Where a drone's arm folds, its power leads cross the joint in a corrugated conduit 22 mm in diameter. This piece guides the conduit as it slides in and out of the outer half of the joint. From the joint face inward, that half has a 44 mm bore for 6 mm, and then a carbon tube of 45 mm bore. The arm swings 115° about a pin 47 mm beside the bore's axis, and draws some 95 mm of lead across as it does so. During assembly a plug of 28 x 15 mm has to pass through with the leads. The two joint faces meet when the arm is open, so nothing may stand out of the bore. It works outdoors, in grit and frost; 300 a year.

The conduit must not drag over a metal edge or the cut end of a carbon tube, so I line the bore with a smooth plastic ring. The plug sets its opening: 28 x 15 mm measures 31.8 mm across the corners, and 34 mm lets it through.

As the arm folds, the conduit leans hard against the side toward the joint. That mouth gets a 4 mm radius, and the inner one 2 mm. The outside is 43.7 mm, which leaves 0.15 mm all round for glue in the 44 mm bore. At 12 mm long the ring reaches past the 6 mm metal lip and covers the tube's end too. A 0.5 mm chamfer leads it in.

PA12 is tough in frost and slides well. Printed from powder, the two bell mouths need no tool at 300 a year.

CAD program (CadQuery, mm):

```python
"""Fold guard. Z = 0 is the mouth toward the joint, glued in 0.5 mm inside the joint face; the ring runs down from there, into the arm."""

import cadquery as cq

GLUE = 0.3  # bond line round the ring, on the diameter
LEAD = 0.5  # lead-in chamfer of bores and spigots
CABLE_BORE = 44
GUARD_BORE = 34
GUARD_L = 12
GUARD_FLARE = 4
inside = GUARD_BORE

part = (
    cq.Workplane("XY")
    .circle((CABLE_BORE - GLUE) / 2)
    .extrude(-GUARD_L)
    .faces("<Z")
    .edges()
    .chamfer(LEAD)
    .faces(">Z")
    .workplane()
    .hole(inside)
)
mouth = cq.selectors.RadiusNthSelector(0)
part = part.faces("<Z").edges(mouth).fillet(GUARD_FLARE / 2)
part = part.faces(">Z").edges(mouth).fillet(GUARD_FLARE)

result = part
```
